We need the large wheel of a first gear stage, 10 to 1, for two joints of a robot: 600 a year, running in oil.

It meshes with a motor pinion of module 1.5, 13 teeth, 20° pressure angle, profile shift +0.4 and 22 face width, at 107.2 between axes. Peak torque on your wheel is 300 N m, in both directions.

It sits on a shaft of 25.01 with a key 8 × 7 × 16. Count from the shaft's shoulder, against which it rests: 25 further on comes the loose inner ring of a cylindrical roller bearing, which your wheel must back up. The bearing's rollers run on a diameter of 31.5 and must not be touched. The pinion's teeth cover 0 to 20 at least. Play in this joint shows at the gripper.

Ten to one on 13 teeth gives 130. A profile shift of −0.4 balances the pinion's +0.4 and keeps the standard centre distance. The teeth are 20 wide and 196.8 across the tips.

The small pinion makes for high flank pressure, so the wheel is of 16MnCr5, hobbed and case-hardened. The bore is ground last, in a chuck that grips on the pitch line, because run-out would come back as play.

Torque that reverses would work a key loose. I grind the bore to 24.97 and shrink the wheel on. The 0.04 of interference presses with 165 MPa: 165 × π × 25 × 20 × 12.5 × 0.12 = 389 N m, or some 350 with the keyway taken off. The key is only a reserve.

A collar of 31 reaches the bearing's ring and stays under its rollers. The keyway is deeper than the collar's wall, so it runs out there as an open slot.

The part in build123d (millimetres):

```python
"""Lay wheel. The shaft's shoulder, from which the brief counts, lies at z = 40, and the bearing's ring at z = 65."""

import math
from collections import namedtuple
from build123d import *

CENTRE = (0, 0)
WAY = {"+X": (1, 0, 0), "-X": (-1, 0, 0), "+Y": (0, 1, 0), "-Y": (0, -1, 0), "+Z": (0, 0, 1), "-Z": (0, 0, -1)}
CUT = Mode.SUBTRACT


def polar(r, angle, about=CENTRE):
    return (about[0] + r * math.cos(math.radians(angle)), about[1] + r * math.sin(math.radians(angle)))


def oblong(u0, u1, v0, v1, r):
    return [(u0, v0, r), (u1, v0, r), (u1, v1, r), (u0, v1, r)]


KEY = {14: (5, 5, 2.3), 25: (8, 7, 3.3), 28: (8, 7, 3.3), 32: (10, 8, 3.3)}  # DIN 6885 by shaft: width, height, depth in the hub
Gear = namedtuple("Gear", "module teeth shift start end thinning")
THINNING = 0.05
LAY_WHEEL = Gear(1.5, 130, -0.4, 40, 60, THINNING)  # the teeth start at the shaft's shoulder, z = 40
LAY_BEARINGS = (-15, LAY_WHEEL.end + 5)


def tip(gear):
    return gear.module * (gear.teeth + 2 + 2 * gear.shift)


def point(side, level, at=CENTRE):
    return {"X": (level, at[0], at[1]), "Y": (at[0], level, at[1]), "Z": (at[0], at[1], level)}[side[-1]]


def facing(side, level, at=CENTRE):
    return Plane(point(side, level, at), x_dir=WAY["+Y" if side[-1] == "X" else "+X"], z_dir=WAY[side])


def linked(arcs, side, level):
    """A face from arcs (three points) and sharp corners (one point), joined by straight lines."""
    arcs = [[Vector(point(side, level, p)) for p in arc] for arc in arcs]
    edges = []
    for arc, following in zip(arcs, arcs[1:] + arcs[:1]):
        if len(arc) == 3:
            edges.append(Edge.make_three_point_arc(*arc))
        if (following[0] - arc[-1]).length > 1e-6:
            edges.append(Edge.make_line(arc[-1], following[0]))
    face = Face(Wire(edges))
    return face if face.normal_at().dot(Vector(WAY[side])) > 0 else Face(Wire([e.reversed() for e in reversed(edges)]))


def outline(corners, side="+Z", level=0):
    """A polygon of corners (u, v) or (u, v, radius)."""
    arcs = []
    for before, corner, after in zip(corners[-1:] + corners[:-1], corners, corners[1:] + corners[:1]):
        if len(corner) < 3 or not corner[2]:
            arcs.append([corner[:2]])
            continue
        at, r = Vector(corner[:2]), corner[2]
        a, b = (Vector(before[:2]) - at).normalized(), (Vector(after[:2]) - at).normalized()
        half = math.acos(a.dot(b)) / 2
        arcs.append([(p.X, p.Y) for p in (at + a * (r / math.tan(half)), at + (a + b).normalized() * (r / math.sin(half) - r), at + b * (r / math.tan(half)))])
    return linked(arcs, side, level)


def disc(d, side="+Z", level=0, at=CENTRE):
    return Face(Wire.make_circle(d / 2, facing(side, level, at)))


def stepped(start, *steps, lead=0.6, inside=False):
    """The turned contour through steps (diameter, level where it ends), with a lead-in on each outer corner."""
    way, points = -1 if inside else 1, []
    for k, (d, end) in enumerate(steps):
        begin = steps[k - 1][1] if k else start
        opens = k == 0 or way * (d - steps[k - 1][0]) > 2 * lead
        closes = k == len(steps) - 1 or way * (d - steps[k + 1][0]) > 2 * lead
        ramps = [2 * (0 <= n < len(steps) and 0 < steps[n][0] - d < 0.5) for n in (k - 1, k + 1)]  # up to a press seat
        points += [(d / 2 - way * lead, begin), (d / 2, begin + lead)] if opens and lead else [(d / 2, begin + ramps[0])]
        points += [(d / 2, end - lead), (d / 2 - way * lead, end)] if closes and lead else [(d / 2, end - ramps[1])]
    return points


def turn(outside, inside=None):
    """Revolves a turned piece about z."""
    revolve(outline(outside + (inside or [(0, outside[0][1]), (0, outside[-1][1])])[::-1], "-Y"), Axis.Z)


def toothed(gear, level):
    """An involute gear's outline, 20 degrees, with a tooth on +x."""
    pressure, pitch_r = math.radians(20), gear.module * gear.teeth / 2
    base_r, root_r, tip_r = pitch_r * math.cos(pressure), tip(gear) / 2 - 2.25 * gear.module, tip(gear) / 2 + 0.05
    involute = lambda a: math.tan(a) - a
    half = (gear.module * (math.pi / 2 + 2 * gear.shift * math.tan(pressure)) - gear.thinning) / (2 * pitch_r) + involute(pressure)
    start_r = max(base_r, root_r)
    flank = [(r, math.degrees(half - involute(math.acos(base_r / r)))) for r in (start_r, 0.55 * start_r + 0.45 * tip_r, tip_r)]
    arcs = []
    for k in range(gear.teeth):
        middle = 360 * k / gear.teeth
        tooth = [[polar(r, middle - a) for r, a in flank], [polar(r, middle + a) for r, a in reversed(flank)]]
        arcs += tooth if root_r >= base_r else [[polar(root_r, middle - flank[0][1])], *tooth, [polar(root_r, middle + flank[0][1])]]
    return linked(arcs, "+Z", level)


def cut_teeth(gear):
    gaps = Face(disc(tip(gear) + 4, level=gear.start).outer_wire(), [toothed(gear, gear.start).outer_wire()])
    extrude(gaps, gear.end - gear.start, mode=CUT)


def cut_keyway(shaft, start, end):
    width, _, depth = KEY[shaft]
    extrude(outline(oblong(0, shaft / 2 + depth, -width / 2, width / 2, 0), level=start), end - start, mode=CUT)


LAY_WHEEL_BORE = 24.97
LAY_WHEEL_COLLAR = 31  # backs the bearing's inner ring; the keyway runs out through it as an open slot
LAY_WHEEL_CONTOUR = stepped(LAY_WHEEL.start, (tip(LAY_WHEEL), LAY_WHEEL.end), (LAY_WHEEL_COLLAR, LAY_BEARINGS[1]), lead=0), stepped(LAY_WHEEL.start, (LAY_WHEEL_BORE, LAY_BEARINGS[1]), lead=0.4, inside=True)

with BuildPart() as wheel:
    turn(*LAY_WHEEL_CONTOUR)
    cut_keyway(25, LAY_WHEEL.start, LAY_BEARINGS[1])
    cut_teeth(LAY_WHEEL)

result = wheel.part
```
